Wanted: the hand lever of a webbing buckle on a medical leg support. It clamps the strap at any length and must not open by itself. Datum: the lever's pin; x away from the strap's pull, y up.

- Pin: slotted spring pin ISO 8752, 3 x 32 mm, pressed into two cheeks that stand 26 mm apart and are 3 mm thick
- Webbing: 25 x 1.5 mm, on a flat bed at y = −7
- Cheek tops at y = 4, reaching to x = 28; the closed lever may rest on them
- The strap pulls with up to 60 N toward −x
- Opened and closed with one finger, by nurses in gloves, for every new patient
- Disinfectant, −10 to 40 °C in vans
- 12,000 a year

At 12,000 a year, a small cam with teeth and a finger tab is a moulding. Glass-filled PA6 keeps the teeth stiff, and a two-plate tool that parts in the lever's middle forms them without slides.

The cam is 25 mm wide, the webbing's width, and leaves 0.5 mm to each cheek. Three teeth face the bed. The longest reaches y = −6.15 in the lever's middle, so before the bore's slack it bites 0.65 mm into the 1.5 mm webbing there, and 0.48 mm at the cam's ends, where the draft has shortened it.

That tooth stands 1.4 mm beyond the pin when the lever is shut, so the cam has passed dead centre. The webbing's push up on it then turns the lever shut. So does the strap: 60 N at 6.15 mm is 0.37 N m in the same direction.

Something has to stop that turning, so the lid is 32 mm wide and lies on both cheek tops. It is 2.6 mm thick and reaches x = 28, which gives a finger a long lever to open it. The bore is about 0.85 mm over the pin's nominal 3 mm at its ends and narrows to 3.61 mm in the middle, as draft. It is that wide because between the cheeks the spring pin opens again toward its free 3.3 to 3.5 mm: a bore 0.5 mm smaller, 3.11 mm in the middle, would be up to 0.39 mm too tight, and the lever would bind. Round a pin of 3.3 mm the slack takes 0.16 mm off the bite, which leaves 0.49 mm in the middle and about 0.3 mm at the cam's ends.

The model, in FreeCAD:

```python
"""Clip lever."""

import math
import FreeCAD as App
import Part
from FreeCAD import Vector

SIDES = (-1, 1)  # the halves on either side of the lever's middle
CLIP_HALF = 18
CLIP_W = 32
CLIP_H = 11
LEVER_AT, LEVER_PIN = (-10, 7), 3  # the buckle's pin, from the middle of the deck
STRAP_W = 25
STRAP_T = 1.5


def tan(degrees):
    return math.tan(math.radians(degrees))


def route(corners, z, inset=0):
    """Lines and tangent arcs at height z along corners (x, y, radius), moved to their left by inset."""
    points, ends, arcs = [Vector(c[0], c[1], z) for c in corners], [], []
    for k, p in enumerate(points):
        before = (p - points[k - 1]).normalize()
        after = (points[(k + 1) % len(points)] - p).normalize()
        bend = math.atan2(before.cross(after).z, before.dot(after))
        inward = Vector(0, 0, 1).cross(before + after).normalize()
        p = p + inward * (inset / math.cos(bend / 2))
        turn = math.copysign(1, bend)
        radius = max(corners[k][2] - turn * inset, 0) if corners[k][2] else 0
        run = radius * abs(math.tan(bend / 2))
        ends.append((p - before * run, p + after * run))
        if run > 1e-6:
            middle = p + inward * (turn * radius * (1 / math.cos(bend / 2) - 1))
            arcs.append([Part.Arc(ends[k][0], middle, ends[k][1]).toShape()])
        else:
            arcs.append([])
    edges = []
    for k in range(len(points)):
        edges += [*arcs[k], Part.LineSegment(ends[k][1], ends[(k + 1) % len(points)][0]).toShape()]
    return Part.Wire(edges)


def tapered(corners, start, end, draft):
    """An outline that narrows by its draft from start to end."""
    return Part.makeLoft([route(corners, start), route(corners, end, abs(end - start) * tan(draft))], True, True)


def peg(x, y, start, end, d, draft=1):
    """A round boss or core pin, d across at start and narrower toward end."""
    height = abs(end - start)
    return Part.makeCone(d / 2, d / 2 - height * tan(draft), height, Vector(x, y, start), Vector(0, 0, math.copysign(1, end - start)))


WEB, LID, LID_T, LID_L = STRAP_T - LEVER_AT[1], CLIP_H - LEVER_AT[1], 2.6, CLIP_HALF - LEVER_AT[0]
TEETH = [(-2.7, WEB - 0.3, 0), (-2.1, WEB + 0.1, 0), (-1.4, WEB - 0.65, 0), (-0.8, WEB + 0.1, 0), (-0.2, WEB - 0.4, 0)]
LEVER_PLAN = [(-4.2, -3, 2), *TEETH, (3.4, -3, 2), (4.5, LID, 1), (8, LID, 0), (8, LID + LID_T, 0), (-4.2, LID + LID_T, 5)]
LID_PLAN = [(6, LID, 0), (LID_L, LID, 0.4), (LID_L, LID + LID_T, 2), (6, LID + LID_T, 0)]

halves = [tapered(outline, 0, side * width / 2, 0.5) for outline, width in ((LEVER_PLAN, STRAP_W), (LID_PLAN, CLIP_W)) for side in SIDES]
lever = halves[0].multiFuse(halves[1:]).removeSplitter()
for side in SIDES:
    lever = lever.cut(peg(0, 0, side * (STRAP_W / 2 + 1), 0, LEVER_PIN + 0.85, 0.5))  # clears the spring pin, which opens to as much as 3.5 between the cheeks

result = lever.removeSplitter()
Part.show(result)
```
